Powder must be kept out of a robot's cable room, at the joint between a machined iron face and a flat 180 × 94 mm steel plate with 6 mm corners. The face has a window of 152 × 64 mm, and six M5 screws clamp the joint at x = −82, 0 and 82 mm and y = ±40 mm from the window's centre. The joint is static, is opened now and then for service, may meet traces of grease, and is made 200 times a year.

A static joint between two flat faces needs only a thin, soft sheet. NBR tolerates grease and recovers when the plate has been off.

I make it 1 mm thick: enough to fill the marks of a milled face, and thin enough that the screws don't squeeze it out. It follows the plate's outline, and its opening matches the window, with 8 mm corners. That leaves a band 14 mm wide at the ends and 15 mm along the top and bottom.

The screws pass through 5.5 mm holes inside the band, so they hold the gasket in place during fitting. The rubber beside a hole is still 5.25 mm wide toward the window and 4.25 mm toward the edge. The flat shape is cut by laser straight from sheet, without a die.

The model, in CadQuery:

```python
"""Connector gasket."""

import cadquery as cq

CLEAR = {3: 3.4, 4: 4.5, 5: 5.5, 6: 6.6, 8: 9, 10: 11, 12: 13.5, 16: 18}
WINDOW_W = 152
WINDOW_H = 64
PANEL_W = 180
PANEL_H = 94
GASKET_T = 1
PANEL_SCREWS = [(y, z) for y in (-82, 0, 82) for z in (-40, 40)]
width = PANEL_W
window = (WINDOW_W, WINDOW_H)
screws = PANEL_SCREWS

opening = cq.Workplane("XY").rect(*window).extrude(GASKET_T).edges("|Z").fillet(8)

gasket = (
    cq.Workplane("XY")
    .rect(width, PANEL_H)
    .extrude(GASKET_T)
    .edges("|Z")
    .fillet(6)
    .cut(opening)
    .cut(cq.Workplane("XY").pushPoints(screws).circle(CLEAR[5] / 2).extrude(GASKET_T))
)

result = gasket
```
